A sewer crawler needs 600 of these a year, each to carry and drive one large wheel. Distances run outward from the vehicle's centre plane: a 17 x 30 x 7 bearing from 44 mm, a gear with a 17 mm bore and 5 mm key up to 62.8 mm, a 17 x 35 x 10 bearing from 72 mm, and a 17 x 30 x 7 lip seal from 83.5 mm, beyond which there is grit and sewage. The wheel's hub has a cone at 20° to the axis that starts at 17 mm diameter 92.5 mm out, then a 12 mm hexagon up to the seat of an M8 bolt's washer at 114.5 mm; the wheel brings 150 N at 134 mm, up to 105 N sideways at its tread, 110 mm from the axis, and up to 11 N m.

The seal's lips need a hard track that does not rust, so the axle is turned from 420 stainless, with the track hardened to 52 HRC and plunge ground.

A 20 mm collar from 63 to 72 mm separates the gear from the outer bearing and passes thrust to it. The cone centres the wheel without play, and it also leads the seal's lips on during assembly. The milled hexagon takes the torque, so the bolt only clamps. The axle ends at 114 mm, 0.5 mm short of the washer, so the bolt always pulls the cone tight.

The weakest section is the hexagon where the M8 thread begins. There 150 N x 36 mm + 105 N x 110 mm = 17 N m gives about 115 MPa, even if the cone carried nothing.

The part in OpenSCAD (millimetres):

```openscad
// Axle.

$fn = 96;

THREAD = [8, 1.25];  // diameter, pitch
LEAD = 0.5;  // lead-in chamfer
AXLE_D = 17;
COLLAR_D = 20;
COLLAR_AT = 63;
INNER_AT = 44;
OUTER_BEARING = [17, 35, 10, 22.8];
OUTER_AT = 72;
// DIN 3760, pressed in from outside against a web of this bore and thickness
AXLE_SEAL = [17, 30, 7];
SEAL_WEB = [27, 1.5];
// the cone leads the seal's lips on and seats the wheel
CONE_D = 13.8;
CONE_ANGLE = 20;
CONE_GAP = 1.5;
HEX_AF = 12;
AXLE_END = 114;
END_CHAMFER = 1.5;
WHEEL_THREAD = 16;
GEAR_KEY = [5, 10, 3];  // width, length, depth
GEAR_KEY_AT = 57;
eps = 0.01;

// Where the axle's outer seal, cone and hexagon begin, and where the seal's housing (its nose) ends.
seal = OUTER_AT + OUTER_BEARING[2] + SEAL_WEB[1];
nose = seal + AXLE_SEAL[2] + LEAD;
cone = nose + CONE_GAP;
hexagon_at = on_cone(cone, CONE_D);

tap_drill = THREAD[0] - THREAD[1];
drilled = AXLE_END - WHEEL_THREAD - 2 * THREAD[1];

// Where the wheel's seat has narrowed to that diameter.
function on_cone(start, d) = start + (AXLE_D - d) / 2 / tan(CONE_ANGLE);

// A closed keyway on the +x side of a shaft along z.
module keyseat(key, shaft, at) {
    w = key[0];
    length = key[1];
    deep = key[2];
    translate([shaft / 2 - deep, 0, at])
        rotate([0, 90, 0])
            hull()
                for (side = [-1, 1])
                    translate([side * (length - w) / 2, 0, 0])
                        cylinder(d = w, h = deep + eps);
}

module hexagon(af) {
    circle(d = af / cos(30), $fn = 6);
}

// From the inner end to the wheel's thread; z is measured from the hull's centre plane.
// The seal's track is hardened to 52 HRC and plunge ground.
module axle_body() {
    rotate_extrude()
        polygon([
            [0, INNER_AT],
            [AXLE_D / 2 - LEAD, INNER_AT],
            [AXLE_D / 2, INNER_AT + LEAD],
            [AXLE_D / 2, COLLAR_AT],
            [COLLAR_D / 2, COLLAR_AT],
            [COLLAR_D / 2, OUTER_AT],
            [AXLE_D / 2, OUTER_AT],
            [AXLE_D / 2, cone],
            [CONE_D / 2, hexagon_at],
            [CONE_D / 2, AXLE_END - END_CHAMFER],
            [CONE_D / 2 - END_CHAMFER, AXLE_END],
            [THREAD[0] / 2, AXLE_END],
            [THREAD[0] / 2, AXLE_END - WHEEL_THREAD],
            [tap_drill / 2, AXLE_END - WHEEL_THREAD],
            [tap_drill / 2, drilled],
            [0, drilled - tap_drill / 2 * tan(20)]
        ]);
}

module wheel_hexagon() {
    translate([0, 0, hexagon_at])
        linear_extrude(AXLE_END - hexagon_at + eps)
            difference() {
                circle(r = AXLE_D);
                hexagon(HEX_AF - 0.06);
            }
}

difference() {
    axle_body();
    wheel_hexagon();
    keyseat(GEAR_KEY, AXLE_D, GEAR_KEY_AT);
}
```
